The last gear of a hobby servo is also its output shaft. It turns 90° each way from the middle. Heights are from its lower end.

- Lower bearing: 10 mm outside, from 0 to 2.5 mm, standing on a fixed spigot; the gear fits over it.
- Upper bearing: 6 mm bore, from 10.0 to 12.5 mm.
- Driving pinion: hardened, 14 teeth, module 0.4, 20°, shift +0.45, from 2.15 to 6.35 mm, axis 10.6 mm away. Reduction 2.79:1, backlash 0.04 mm.
- Horn: 23-tooth spline, 5.9 mm outside, from 15.0 to 18.2 mm; M3 screw from the top.
- Sensor key: hexagon 4.7 mm across flats with one corner cut off, 4.88 mm across its crush ribs, from 2.9 to 5.1 mm; one angle only.
- Fixed stop faces: from 6.25 mm up, 5 to 8 mm from the axis, each 1.2 mm off it.
- 1.1 N·m at stall and 86 N from the rod at 18.0 mm.
- Room radius 8.1 mm beside the teeth and 7.8 mm above them, under a roof at 8.6 mm; on the pinion's side a wheel passes 3.34 mm from the axis, from 6.35 to 8.55 mm.
- 50,000 a year.

Teeth, shaft, stop lug, spline and a one-way socket in one piece would take many cutting set-ups. At 50,000 a year a metal injection mould forms them together. The M3 thread is tapped and the two bearing seats ground afterwards.

The gear has 39 teeth, 15.9 mm across, 3.8 mm wide. At stall they carry 1,100 / 7.8 = 141 N with about 1,400 MPa of contact pressure, so the part is 42CrMo4, hardened. The shaft is lightly loaded: about 45 MPa in torsion at the spline root.

The hub is hollow and takes the lower bearing inside, with a 0.8 mm wall. Both seats are slip fits, so the gear can be dropped in and the cover lowered over it.

The stop lug is 2.4 mm wide, so its side is 1.2 mm off the axis and meets each stop face flat at 90°. The socket lacks its corner toward the lug, which fixes the sensor's angle to the stops.

The model, in CadQuery:

```python
"""Output gear, built from its lower end; the constants that end in _Z or _TOP are heights from the servo's floor."""

import math
import cadquery as cq

DRAFT = 0.5  # the walls lean for the mould
CRUSH_LEAD = 0.3
MESHES = {"motor": (0.3, 9, 47, 0.4), "first": (0.3, 11, 49, 0.35), "second": (0.4, 10, 35, 0.35), "third": (0.4, 14, 39, 0.45)}
PRESSURE_ANGLE = 20
BACKLASH = {"motor": 0.05, "first": 0.05, "second": 0.04, "third": 0.04}  # of each mesh; it comes off the wheel's teeth
WHEEL_D = {"first": 14.46, "second": 15.09, "third": 14.52, "output": 15.9}
WHEELS = {name: dict(module=MESHES[by][0], teeth=MESHES[by][2], shift=-MESHES[by][3], backlash=BACKLASH[by])
          for name, by in (("first", "motor"), ("second", "first"), ("third", "second"), ("output", "third"))}
END_PLAY, GEAR_GAP = 0.1, 0.35  # over and under the gears on each pin, and between wheels that pass each other
STUB_L = {"first": 1.1, "second": 1.8, "third": 2.2}
FACE = {"first": 1.0, "second": 1.8, "third": 2.2, "output": 3.8}
FIRST_Z = 20.65  # underside of the first pinion
FIRST_WHEEL_Z = FIRST_Z + STUB_L["first"] - FACE["first"]
HAT_Z = FIRST_WHEEL_Z + FACE["first"] + GEAR_GAP
BEARING_ID, BEARING_OD, BEARING_W, BEARING_Z = 6.0, 10.0, 2.5, 32.1
BEARING_TOP = BEARING_Z + BEARING_W
RING_SPLIT, RING_RELIEF = 8.0, 0.2
SLIP = 0.005  # each bearing is pressed into or onto its moulding, and slides on or in the gear
JOURNAL_D, BEARING_BORE = BEARING_ID - SLIP, BEARING_OD + SLIP
OUTPUT_Z, HUB_D, HUB_H = HAT_Z, 11.6, 2.2  # the hub under the teeth holds the lower bearing
GEAR_TOP = OUTPUT_Z + HUB_H + FACE["output"]
COLLAR_D = 6.4
KEY_AF = 4.8
KEY_FLAT = 1.8
SOCKET_L = 2.4
SPLINE_TEETH, SPLINE_D, SPLINE_ROOT = 23, 5.9, 5.2
SPLINE_L = 3.2
SHAFT_TOP = 40.3
TAP_D, TAP_PITCH, TAP_DEPTH = 3.0, 0.5, 5.7
STOP_LUG_W, STOP_LUG_R, STOP_LUG_H = 2.4, 7.5, 2.3


def polar(radius, angle):
    return radius * math.cos(angle), radius * math.sin(angle)


def level(z):
    return cq.Workplane("XY", origin=(0, 0, z))


def toothed(z, outside, module, teeth, shift, backlash):
    """An involute outline with a tooth on +x."""
    alpha, pitch_r = math.radians(PRESSURE_ANGLE), module * teeth / 2
    base, tip, root = pitch_r * math.cos(alpha), outside / 2, pitch_r - module * (1.25 - shift)
    thickness = module * (math.pi / 2 + 2 * shift * math.tan(alpha)) - backlash

    def half_angle(radius):
        roll = math.acos(min(base / radius, 1))
        return thickness / (2 * pitch_r) + math.tan(alpha) - alpha - math.tan(roll) + roll

    foot, step = base if base > root + 0.03 else root, 2 * math.pi / teeth
    flank = [(r, half_angle(r)) for r in (foot + share * (tip - foot) for share in (0, 0.12, 0.35, 0.68, 1))]
    outline = level(z).moveTo(*polar(root, -flank[0][1]))
    for middle in (k * step for k in range(teeth)):
        rising, falling = ([polar(r, middle + side * a) for r, a in flank] for side in (-1, 1))
        after, following = (polar(root, middle + a) for a in (flank[0][1], step - flank[0][1]))
        if foot > root:
            outline = outline.lineTo(*rising[0])
        outline = (
            outline.threePointArc(rising[1], rising[2])
            .threePointArc(rising[3], rising[4])
            .threePointArc(polar(tip, middle), falling[4])
            .threePointArc(falling[3], falling[2])
            .threePointArc(falling[1], falling[0])
        )
        if foot > root:
            outline = outline.lineTo(*after)
        outline = outline.threePointArc(polar(root, middle + step / 2), following)
    return outline.close()


def spline_corners():
    """The serrations of the output spline, with a tooth on +x."""
    step = 2 * math.pi / SPLINE_TEETH
    tooth = ((SPLINE_ROOT, -0.42), (SPLINE_D, -0.1), (SPLINE_D, 0.1), (SPLINE_ROOT, 0.42))
    return [polar(d / 2, (k + share) * step) for k in range(SPLINE_TEETH) for d, share in tooth]


def turned(points):
    """A profile of (radius, height) points, revolved about Z."""
    return cq.Workplane("XZ").polyline(points).close().revolve(360, (0, 0, 0), (0, 1, 0))


stock = 0.0

top, face, shoulder, neck = (z - OUTPUT_Z for z in (SHAFT_TOP, GEAR_TOP, BEARING_Z - END_PLAY, BEARING_TOP))
journal, bore, relief, floor = JOURNAL_D / 2 + stock, BEARING_BORE / 2 - stock, RING_SPLIT / 2 + 0.3, BEARING_W + RING_RELIEF

gear = turned([(0, 0), (HUB_D / 2 - 0.03, 0), (HUB_D / 2, HUB_H), (COLLAR_D / 2 + 0.04, face), (COLLAR_D / 2, shoulder), (journal, shoulder), (journal, neck),
               (SPLINE_D / 2, neck + 0.3), (SPLINE_D / 2, top - 0.4), (SPLINE_D / 2 - 0.4, top), (0, top)])
gear = gear.cut(level(top).circle(SPLINE_D).polyline(spline_corners()).close().extrude(-SPLINE_L - 0.3))
gear = gear.union(toothed(HUB_H, WHEEL_D["output"], **WHEELS["output"]).extrude(FACE["output"]))
gear = gear.union(level(face).center(STOP_LUG_R / 2, 0).rect(STOP_LUG_R, STOP_LUG_W).extrude(STOP_LUG_H, taper=DRAFT))

# Seat of the lower bearing, relieved over its inner ring and at the corner for the grinding wheel
gear = gear.cut(turned([(0, 0), (bore + 0.3, 0), (bore, 0.3), (bore, floor), (bore - 0.2, floor), (bore - 0.2 - RING_RELIEF, BEARING_W), (relief, BEARING_W),
                        (relief - RING_RELIEF, floor), (0, floor)]))

# One-way socket for the drive key, with its lead-in, and M3 for the horn screw
socket = (
    level(floor).polygon(6, KEY_AF / math.cos(math.pi / 6)).extrude(SOCKET_L)
    .cut(level(floor).center(KEY_FLAT + KEY_AF / 2, 0).rect(KEY_AF, KEY_AF).extrude(SOCKET_L))
)
mouth = cq.selectors.BoxSelector((-3, -3, floor - 0.1), (3, 3, floor + 0.1), boundingbox=True)
gear = gear.cut(socket).edges(mouth).chamfer(CRUSH_LEAD)
gear = gear.faces(">Z").workplane(origin=(0, 0, 0)).cboreHole(TAP_D - TAP_PITCH, TAP_D, TAP_DEPTH)

result = gear
```
